This part closes a vacuum chamber from above, at 0.68 bar below atmosphere. Take x from the chamber's front face and y from its centreline. The top face is 326 mm long and reaches y ±78; beyond x 162 the +y side runs in to y 8 at the rear. The opening has corners at (11, ±69), (248, -69), (248, -40), (316, -40), (316, 2) and (160, 69), radius 8.5. M3 threads stand at (7, ±73.5), (7, ±24.5), (319.5, -34), and every 52.5 mm from x 57 to 319.5 at y -73.5 and, opposite, at y 73.5, then 50.8, 28.2 and 5.5 along the slant. A 1.5 mm rubber gasket lies between, to be squeezed to 1.2. A flat hinge plate covers the front 70 mm between y ±55.5 and is held by M3 screws at (20, ±49), (39.5, ±49) and (15, 21). Plates pass 8 mm below the chamber's top.

The opening is about 34,900 mm², so the air presses with 34,900 x 0.068 = 2.4 kN. A plain 5 mm plate would sag about 0.45 mm over the 138 mm span. I keep 5 mm at the rim, where the screws are, and leave a spigot 5 mm deep over the opening. At 10 mm the sag falls to 0.06 mm and the stress to about 10 MPa.

The spigot has 0.5 mm of play a side, so it only brings the lid near its place, where the countersunk screws centre it. It also keeps the gasket from being drawn inward. It goes 3.8 mm into the chamber, clear of the plates. The hinge plate's threads end inside it, 8 mm deep with their drill, so they can't leak. All the screws are countersunk, and the two under the hinge plate sit 1 mm deeper. It is milled from ground 6061 tooling plate: holes and outline from the top, then the sealing rim.

The part in CadQuery (millimetres):

```python
"""Lid. The spigot keeps the gasket from being drawn in, and leaves the hinge plate's threads blind.

x = 0 lies 88 mm behind the chamber's front face, and z = 0 is the underside of the rim.
"""

import cadquery as cq

SCREW = 3
PITCH = 0.5
TAP_DRILL = 2.5
CLEARANCE = 3.4
SUNK_HEAD = 2.24  # ISO 10642: head over thread
CHAMBER_FRONT, CHAMBER_REAR, CHAMBER_Y, KINK_X, TAIL_Y, TAIL_R = -88, 238, 78, 74, 8, 5
ROOM_Y = 69
ROOM_R = 8.5
ROOM_FRONT = -77
ROOM = [(ROOM_FRONT, -ROOM_Y), (160, -ROOM_Y), (160, -40), (228, -40), (228, 2), (72, ROOM_Y), (ROOM_FRONT, ROOM_Y)]
LID_T = 5
LID_EDGE = 0.6
LID_PITCH = 52.5
LID_SCREW_Y = 73.5
LID_SCREW_X = (-81, 231.5)
SPIGOT_H, SPIGOT_PLAY = 5, 0.5
TAIL_SCREW_Y = 5.5
LID_SCREWS = ([(LID_SCREW_X[0], s * LID_SCREW_Y) for s in (-1, 1)]
              + [(LID_SCREW_X[1] - k * LID_PITCH, -LID_SCREW_Y) for k in range(6)]
              + [(LID_SCREW_X[1] - k * LID_PITCH, TAIL_SCREW_Y + (LID_SCREW_Y - TAIL_SCREW_Y) * min(k / 3, 1)) for k in range(6)]
              + [(LID_SCREW_X[1], (TAIL_SCREW_Y - LID_SCREW_Y) / 2)])
BAR_SCREWS, BAR_SINK = [(LID_SCREW_X[0], s * LID_SCREW_Y / 3) for s in (-1, 1)], 1  # they tie the chamber's front rim, a bar over the mouth where plates enter, to the lid; the hinge plate covers them
HINGE_X = -84
BASE_SLOTS = [(x, s * 49) for x in (16, 35.5) for s in (-1, 1)] + [(11, 21)]
TAP_DEPTH = 7


def spigot():
    room = cq.Wire.makePolygon([cq.Vector(x, y, 0) for x, y in ROOM], close=True)
    room = room.fillet2D(ROOM_R, room.Vertices())
    return cq.Workplane("XY").add(room).toPending().offset2D(-SPIGOT_PLAY).extrude(-SPIGOT_H)


lid = (
    cq.Workplane("XY")
    .polyline([(CHAMBER_FRONT, -CHAMBER_Y), (CHAMBER_REAR, -CHAMBER_Y), (CHAMBER_REAR, TAIL_Y), (KINK_X, CHAMBER_Y), (CHAMBER_FRONT, CHAMBER_Y)])
    .close()
    .extrude(LID_T)
    .edges("|Z and >X").fillet(TAIL_R)
    .faces(">Z").edges().chamfer(LID_EDGE)
    .union(spigot())
)

# a blind thread has two pitches of tap drill below it
slots = [(HINGE_X + x, y) for x, y in BASE_SLOTS]
result = (
    lid.faces(">Z").workplane(origin=(0, 0, LID_T))
    .pushPoints(LID_SCREWS).cskHole(CLEARANCE, SUNK_HEAD * SCREW, 90)
    .pushPoints(BAR_SCREWS).cskHole(CLEARANCE, SUNK_HEAD * SCREW + 2 * BAR_SINK, 90)
    .pushPoints(slots).hole(SCREW, TAP_DEPTH)
    .pushPoints(slots).hole(TAP_DRILL, TAP_DEPTH + 2 * PITCH)
)
```
